A rack gear in the top of a gear motor needs a driver on the through shaft below it. The driver turns at 25 rpm and the rack gear at 15/16 of that. The torque is 10 N m, with peaks of 17 N m, in both directions.

Along the shaft from the motor's middle plane toward the lid, in mm:

- Rack gear: 16 teeth, module 2, 20 degrees, shift +0.3, axis 32.2 away. Its face runs from 7 on the far side of the plane to 13 on this side.
- The rotor, 10 thick, crosses the shaft at the middle plane, 15.5 from its axis, so nothing wide can stand there.
- Shaft 13.995 across; a stop at 4.5, a bearing shim at 23, 0.1 end play; key 5 x 5 x 16, standing 2 proud, centred at 13.7.

Dust can fall in from above onto greased teeth. The works has no tooth grinding. Yearly need: 10,000.

The speed ratio asks for 15 teeth of module 2. A shift of +0.3 keeps their roots from being undercut and suits the 32.2 centres. The gear is then 35.2 across, so its rim would strike the rotor at the middle plane. I start the rim at 6.5, which leaves 1.5 mm to the rotor's side.

The price is a short mesh: only 6.5 to 13 lies over the rack gear. The peak puts 17 / 0.015 = 1,133 N on it. 1,133 / (6.5 x 2) = 87 MPa, times about 4 for tooth shape, is 350 MPa at the root. That calls for case-hardened 16MnCr5, which also resists dust. The teeth are hobbed before hardening, and only the bore is ground after it. The rim goes on to 16.5.

The hub, 23 across, runs from the stop to the shim and holds the gear in place. It lies below the teeth's root circle of 26.2, so the hob passes over it.

The part in CadQuery (millimetres):

```python
"""Drive gear."""

import math
import cadquery as cq

PRESSURE_ANGLE = 20
DRIVE_TEETH_FORM = dict(module=2, teeth=15, shift=0.3, backlash=0.04)
LEAD_IN = 0.4
SMALL_EDGE = 0.3
END_PLAY = 0.1  # of the gear: its hub is so much shorter than the space between the stop and the shim
BEARING_6001 = (12, 28, 8)
THICK_SHIM = (12, 18, 1)
LARGE_KEY = (5, 16, 3, 2.3)
BEARING_FLOOR_Y = 32
SHAFT_END = 51
GEAR_BORE = 14
GEAR_HUB_D = 23
STOP_Y = 4.5
SHOULDER_Y = BEARING_FLOOR_Y - BEARING_6001[2] - THICK_SHIM[2]  # each bearing is pressed on up to this shoulder, and its shim shuts the gear in
GEAR_HUB = (STOP_Y, SHOULDER_Y - END_PLAY)
DRIVE_FACE = (6.5, 16.5)


def slope(degrees):
    return math.tan(math.radians(degrees))


def polar(radius, degrees):
    return radius * math.cos(math.radians(degrees)), radius * math.sin(math.radians(degrees))


def turned(profile):
    """A solid of revolution about z from its half section [(radius, z), ...]."""
    return cq.Workplane("XZ").polyline(profile).close().revolve(360, (0, 0, 0), (0, 1, 0))


def outline_of(steps, ends=(LEAD_IN, LEAD_IN), edge=0.2):
    """The outline [(radius, z), ...] of a stepped round: steps are (diameter, from, to); outer edges are chamfered."""
    points = []
    for k, (d, a, b) in enumerate(steps):
        before, after = steps[k - 1][0] if k else 0, steps[k + 1][0] if k + 1 < len(steps) else 0
        first = ends[0] if not k else min(edge, (d - before) / 2) * (d - before > 0.7)
        last = ends[1] if not after else min(edge, (d - after) / 2) * (d - after > 0.7)
        points += [(d / 2 - first, a), (d / 2, a + first)] if first else [(d / 2, a)]
        points += [(d / 2, b - last), (d / 2 - last, b)] if last else [(d / 2, b)]
    return points


def hollow_round(outline, bore, mouth=LEAD_IN):
    a, b = outline[0][1], outline[-1][1]
    return turned([*outline, (bore / 2 + mouth, b), (bore / 2, b - mouth), (bore / 2, a + mouth), (bore / 2 + mouth, a)])


def pitch_d(form):
    return form["module"] * form["teeth"]


def tip_d(form):
    return pitch_d(form) + 2 * form["module"] * (1 + form["shift"])


def cut_teeth(form, face):
    """What the hob takes out of a blank over the face (from, to): all the gaps of an involute gear; a tooth lies on +x."""
    m, z, x = form["module"], form["teeth"], form["shift"]
    r, alpha = pitch_d(form) / 2, math.radians(PRESSURE_ANGLE)
    base, root, top = r * math.cos(alpha), r - m * (1.25 - x), tip_d(form) / 2 + 0.1 * m
    involute = lambda a: math.tan(a) - a
    tooth = (m * (math.pi / 2 + 2 * x * slope(PRESSURE_ANGLE)) - form["backlash"]) / (2 * r)
    gap = lambda radius: math.degrees(math.pi / z - tooth - involute(alpha) + involute(math.acos(min(base / radius, 1))))
    start = max(base, root + 0.4 * m)
    flank = [(q, gap(q)) for q in (start + (top - start) * (k / 5) ** 1.4 for k in range(6))]
    foot = gap(start) - math.degrees(0.25 * m / root)
    a, b = face[0] - 0.1, face[1] + 0.1
    one = (
        cq.Workplane("XY")
        .workplane(offset=a)
        .moveTo(*polar(root, -foot))
        .lineTo(*polar(root, foot))
        .radiusArc(polar(root + 0.25 * m, gap(start)), 0.3 * m)
        .lineTo(*polar(start, gap(start)))
        .spline([polar(q, t) for q, t in flank[1:]], includeCurrent=True)
        .threePointArc((top, 0), polar(top, -gap(top)))
        .spline([polar(q, -t) for q, t in flank[-2::-1]], includeCurrent=True)
        .lineTo(*polar(root + 0.25 * m, -gap(start)))
        .radiusArc(polar(root, -foot), 0.3 * m)
        .close()
        .extrude(b - a)
        .val()
    )
    return cq.Workplane("XY").polarArray(0, 180 / z, 360, z).eachpoint(lambda loc: one.moved(loc))


def hub_keyway(key, bore):
    return cq.Workplane("XY").box(bore / 2 + key[3], key[0], 2 * SHAFT_END, centered=(False, True, True))


DRIVE_GEAR_STEPS = [(GEAR_HUB_D, GEAR_HUB[0], DRIVE_FACE[0]), (tip_d(DRIVE_TEETH_FORM), *DRIVE_FACE), (GEAR_HUB_D, DRIVE_FACE[1], GEAR_HUB[1])]

result = (
    hollow_round(outline_of(DRIVE_GEAR_STEPS, edge=SMALL_EDGE), GEAR_BORE)
    .cut(cut_teeth(DRIVE_TEETH_FORM, DRIVE_FACE))
    .cut(hub_keyway(LARGE_KEY, GEAR_BORE))
)
```
